Stacked 30 mm long, this sheet forms the stator of a two-phase stepper motor that makes 200 steps a turn, holds 0.5 N m and runs lightly loaded at up to 1,200 rpm. Inside it turns a 50-tooth rotor, 25.88 mm across, with a radial gap of 0.06 mm; outside, a 0.2 mm coat brings the stack to a 42.2 mm square with its corners on a 50.4 mm circle, and four M3 screws pass through on a 31 mm square. Each pole carries 40 turns of wire, 0.46 mm over the enamel, on 0.65 mm of insulation, laid by a needle that needs a 1.2 mm lane; the stack must hold together without glue, and 1,180,000 sheets are used a year, besides one closing sheet in each stack.

At over a million sheets a year, stamping from 0.5 mm M400-50A is the natural choice. At 1,200 rpm the flux alternates at 20 × 50 = 1,000 Hz. Thinner sheet would lose less there, but needs more press strokes, and that speed is only for light loads.

Eight poles stand 45 degrees apart, which is 6.25 rotor teeth, so neighbouring poles are a quarter tooth out of step. Each has six teeth at 7 degrees; the difference from the rotor's 7.2 lowers the detent torque. Their tips add up to 3.5 mm, so the pole is 3.4 mm wide. Slots ending on an octagon 18.8 mm from the axis leave a 2.1 mm yoke at the flats, enough for half a pole's flux. The 1.7 mm slot mouths let the needle in.

Eight half-sheared dimples beside the 3.4 mm screw holes stand 0.25 mm proud. They are 0.02 mm wider than the pits they enter, and so lock sheet to sheet.

The part in FreeCAD (millimetres):

```python
"""Stator lamination."""

import math
import FreeCAD as App
import Part
from FreeCAD import Vector

FRAME = 42.2  # NEMA 17 flange
STACK_CORNER_D = 50.4
HOLE_PITCH = 31  # NEMA 17 mounting holes
CLEAR_D = 3.4
SHEET = 0.5
COAT = 0.2
BORE_D = 26
POLES = 8
POLE_W = 3.4
POLE_TEETH = 6
POLE_TOOTH_PITCH = 7
YOKE_R = 18.8  # from the axis to the back of the slots
SHOE_R = 14.6  # from the axis to the back of the pole shoes
SLOT_MOUTH = 1.7
SLOT_R = 0.3
GROOVE_W = 1
GROOVE_DEPTH = 0.65
DIMPLE_D = 1.5
DIMPLE_GRIP = 0.02  # by which a dimple is wider than the pit that it is pressed into
DIMPLE_H = 0.25
STATOR_DIMPLE_R = 21.6
STATOR_DIMPLE_ANGLE = 11.5  # to each side of a screw
HALF_POLE = 180 / POLES
POLE_ANGLES = [2 * HALF_POLE * k for k in range(POLES)]
GROOVE_ANGLES = [pole + (k - POLE_TEETH / 2) * POLE_TOOTH_PITCH for pole in POLE_ANGLES for k in range(1, POLE_TEETH)]
SCREWS = [(x * HOLE_PITCH / 2, y * HOLE_PITCH / 2) for x, y in ((1, 1), (-1, 1), (-1, -1), (1, -1))]
UP = Vector(0, 0, 1)


def turned(point, angle):
    c, s = math.cos(math.radians(angle)), math.sin(math.radians(angle))
    return point[0] * c - point[1] * s, point[0] * s + point[1] * c


STATOR_DIMPLES = [turned((STATOR_DIMPLE_R, 0), 45 + 90 * k + side * STATOR_DIMPLE_ANGLE) for k in range(4) for side in (-1, 1)]


def frame_outline(width, corner_d):
    """A square whose corners lie on a circle."""
    half, r = width / 2, corner_d / 2
    reach = math.sqrt(r**2 - half**2)
    edges = []
    for angle in (0, 90, 180, 270):
        start, end, corner, after = [
            Vector(*turned(point, angle), 0)
            for point in ((half, -reach), (half, reach), turned((r, 0), 45), (reach, half))
        ]
        edges += [Part.LineSegment(start, end).toShape(), Part.Arc(end, corner, after).toShape()]
    return Part.Face(Part.Wire(edges))


def slot_corners(inset=0.0):
    """A winding slot that lies along x, inset from the iron."""
    cos, sin = math.cos(math.radians(HALF_POLE)), math.sin(math.radians(HALF_POLE))
    side, back = POLE_W / 2 + inset, YOKE_R - inset
    half = [turned(((SHOE_R + inset - side * sin) / cos, side), -HALF_POLE), turned((back, side), -HALF_POLE)]
    return half + [(back / cos, 0)] + [(x, -y) for x, y in reversed(half)]


def with_mouth(corners, inner_r):
    """The slot with its mouth, which runs in to inner_r."""
    shoe, half = corners[0][0], SLOT_MOUTH / 2
    return [(inner_r, -half), (shoe, -half), *corners, (shoe, half), (inner_r, half)]


def winding_slot():
    points = [Vector(x, y, 0) for x, y in with_mouth(slot_corners(), BORE_D / 2 - 1)]
    slot = Part.Face(Part.makePolygon(points + points[:1])).extrude(UP * SHEET)
    corners = [e for e in slot.Edges if e.BoundBox.ZLength > SHEET / 2 and abs(e.CenterOfMass.y) > SLOT_MOUTH]
    return slot.makeFillet(SLOT_R, corners)


def groove():
    """A round-bottomed groove in the bore, on the x axis."""
    half = GROOVE_W / 2
    inner, outer = BORE_D / 2 - GROOVE_DEPTH, BORE_D / 2 + GROOVE_DEPTH
    low, high = Vector(outer - half, -half, 0), Vector(outer - half, half, 0)
    sides = Part.makePolygon([high, Vector(inner, half, 0), Vector(inner, -half, 0), low])
    bottom = Part.Arc(low, Vector(outer, 0, 0), high).toShape()
    return Part.Face(Part.Wire(sides.Edges + [bottom])).extrude(UP * SHEET)


def stator_sheet():
    sheet = frame_outline(FRAME - 2 * COAT, STACK_CORNER_D - 2 * COAT).extrude(UP * SHEET)
    sheet = sheet.cut(Part.makeCylinder(BORE_D / 2, SHEET))
    slot, tooth_gap = winding_slot(), groove()
    cuts = [slot.rotated(Vector(), UP, angle + HALF_POLE) for angle in POLE_ANGLES]
    cuts += [tooth_gap.rotated(Vector(), UP, angle) for angle in GROOVE_ANGLES]
    cuts += [Part.makeCylinder(CLEAR_D / 2, SHEET, Vector(x, y, 0)) for x, y in SCREWS]
    return sheet.cut(cuts)


bumps = [Part.makeCylinder((DIMPLE_D + DIMPLE_GRIP) / 2, DIMPLE_H, Vector(x, y, SHEET)) for x, y in STATOR_DIMPLES]
pits = [Part.makeCylinder(DIMPLE_D / 2, DIMPLE_H, Vector(x, y, 0)) for x, y in STATOR_DIMPLES]

result = stator_sheet().fuse(bumps).cut(pits).removeSplitter()
Part.show(result)
```
